A robot's wrist hangs by two ears, each with a tapered roller bearing. Each ear needs a closure that also holds the bearing's outer ring in place.

- The ear's face is 106 mm across. Its bore is 68 mm, with six M6 threads on an 85 mm circle.
- The bearing's outer ring, also 68 mm, lies 18 mm below the face. Shims of 60 x 68 mm, nominally 0.5 mm in all, go on top of it to set the preload.
- Nothing may touch the bearing's cage, which turns inside 60 mm.
- A bolt end or nut stands 12 mm out from the bearing on the axis.
- Side thrust on the bearing is about 5 kN.
- Grease stays in; dust and washing-down water stay out.
- Two to a robot, so 800 a year.

One turned piece can both close the ear and press on the shims: a flange with a hollow spigot. C45 bar is stiff and machines cleanly. The screw seats are milled and drilled afterwards.

The spigot is 17.5 mm long, so with 0.5 mm of shims it just reaches the outer ring at 18 mm. The fitter changes the shims and never has to cut the cap. It is 67.94 mm outside, to slide in the 68 mm bore, and 61 mm inside, which keeps it clear of the cage. Between its chamfers the end ring has about 460 mm², so 5 kN presses with 11 MPa.

The hollow leaves 6 mm above the 12 mm bolt end.

The flange is 102 mm across and 8 mm thick. That keeps 3 mm of steel outside the 11 mm counterbores and 4 mm under the screw heads. It has no opening into the bearing, so only the joint at the ear's face needs sealant.

CAD program (FreeCAD, mm):

```python
"""Wrist cap."""

import math
import FreeCAD as App
import Part
from FreeCAD import Vector

LEAD = 0.6                      # lead-in chamfers
PILOT_PLAY = 0.06               # off every spigot
CLEAR = {3: 3.4, 4: 4.5, 5: 5.5, 6: 6.6, 8: 9, 10: 11, 12: 13.5, 16: 17.5, 20: 22}
COUNTERBORE = {6: 11, 8: 15, 10: 18, 12: 20, 16: 26}
DOWN = Vector(0, 0, -1)


def spread(count, first=0):
    return [first + 360 * k / count for k in range(count)]


def polar(r, angle):
    return r * math.cos(math.radians(angle)), r * math.sin(math.radians(angle))


def circle(pcd, angles):
    return [polar(pcd / 2, a) for a in angles]


BEARING_OD = 68
SHIM_T = 0.5
CAP_OD, CAP_THICK, CAP_PCD, CAP_COUNT = 102, 8, 85, 6


def sunk(at, way, m, sink, depth):
    """A counterbored clearance hole."""
    start = at - way * 0.5
    seat = Part.makeCylinder(COUNTERBORE[m] / 2, sink + 0.5, start, way)
    drilled = Part.makeCylinder(CLEAR[m] / 2, depth + 0.5, start, way)
    return seat.fuse(drilled)


def spun(points):
    """The solid that an outline of (r, z) points gives about Z."""
    wire = Part.makePolygon([Vector(r, 0, z) for r, z in points + points[:1]])
    return Part.Face(wire).revolve(Vector(0, 0, 0), Vector(0, 0, 1), 360)


CAP_GRIP = 4
WRIST_SPIGOT = 18

spigot = WRIST_SPIGOT - SHIM_T      # reaches the shims on the bearing's outer ring
pilot_r = (BEARING_OD - PILOT_PLAY) / 2
bore_r = (BEARING_OD - 7) / 2
cap_r = CAP_OD / 2

cap = spun([
    (pilot_r - LEAD, -spigot),
    (pilot_r, -spigot + LEAD),
    (pilot_r, 0),
    (cap_r - LEAD, 0),
    (cap_r, LEAD),
    (cap_r, CAP_THICK - LEAD),
    (cap_r - LEAD, CAP_THICK),
    (0, CAP_THICK),
    (0, 0),
    (bore_r, 0),
    (bore_r, -spigot + LEAD),
    (bore_r + LEAD, -spigot),
])

holes = [sunk(Vector(x, y, CAP_THICK), DOWN, 6, CAP_THICK - CAP_GRIP, CAP_THICK + 1)
         for x, y in circle(CAP_PCD, spread(CAP_COUNT))]

result = cap.cut(holes)
Part.show(result)
```
